Bearing for the free rollers of a classroom robot's wheels. It turns with its roller on a fixed steel pin.

- Pin: 2 mm across, plain and hardly ever oiled.
- The roller's nylon body, 18.6 long, is moulded round this part and centred on it. The body is 6 across at its ends and needs at least 0.8 of wall there.
- The roller sits between two nylon walls 19.8 apart. Only the bearing may rub on them.
- It carries 20 N across the pin, and 42 N along it when a wheel is jammed.
- Fastest turning is about 700 rpm.
- Dust and hair get in.
- Yearly quantity: 48,000.

Free-cutting brass runs on steel with little oil and turns fast, which counts at 48,000 a year. Each sleeve is drilled, knurled in one band, chamfered and parted off from 4 mm bar in one chucking. A plain sleeve would have only the nylon's shrinkage to hold it against the 42 N. The knurl anchors it: a band 5 long, starting 1.7 from one end, of 24 straight grooves, 0.25 deep and closed at both ends. The grooves' ends come to 1.4 mm² in all, so 42 N puts 30 MPa on the nylon in them; moist nylon yields at about 45. The 4 mm outside leaves 1.0 of nylon at the roller's ends.

The bore is 2.1, for 0.1 of clearance on the pin; dust would bind a closer fit. Pressure is low: 20 N on 2 × 19.4 mm is 0.5 MPa.

At 19.4 long, the sleeve stands 0.4 out of the roller at each end, so brass meets the walls and the roller's body never does. That leaves 0.4 of end play in all. Chamfers of 0.15 lead the sleeve into the mould. The end face left inside them is 7.3 mm², so a 42 N thrust puts 5.8 MPa on the nylon wall.

CAD program (CadQuery, mm):

```python
"""Roller sleeve."""

import math

import cadquery as cq

SLEEVE_D, SLEEVE_BORE, SLEEVE_L, SLEEVE_EDGE = 4, 2.1, 19.4, 0.15
SLEEVE_KNURL = (-8, -3)  # a band that anchors the sleeve in the core
KNURL_GROOVES, KNURL_SIDE = 24, 0.35  # 90 degree grooves, 0.25 deep

sleeve = (
    cq.Workplane("XY")
    .cylinder(SLEEVE_L, SLEEVE_D / 2)  # its ends stand proud of the roller and take the thrust
    .edges("%CIRCLE")
    .chamfer(SLEEVE_EDGE)  # leads them into the moulds' pockets
    .faces(">Z")
    .workplane(origin=(0, 0, 0))
    .hole(SLEEVE_BORE)
)

knurl = (
    cq.Workplane("XY", origin=(0, 0, SLEEVE_KNURL[0]))
    .polarArray(SLEEVE_D / 2, 0, 360, KNURL_GROOVES)
    .polygon(4, KNURL_SIDE * math.sqrt(2))
    .extrude(SLEEVE_KNURL[1] - SLEEVE_KNURL[0])
)

result = sleeve.cut(knurl)
```
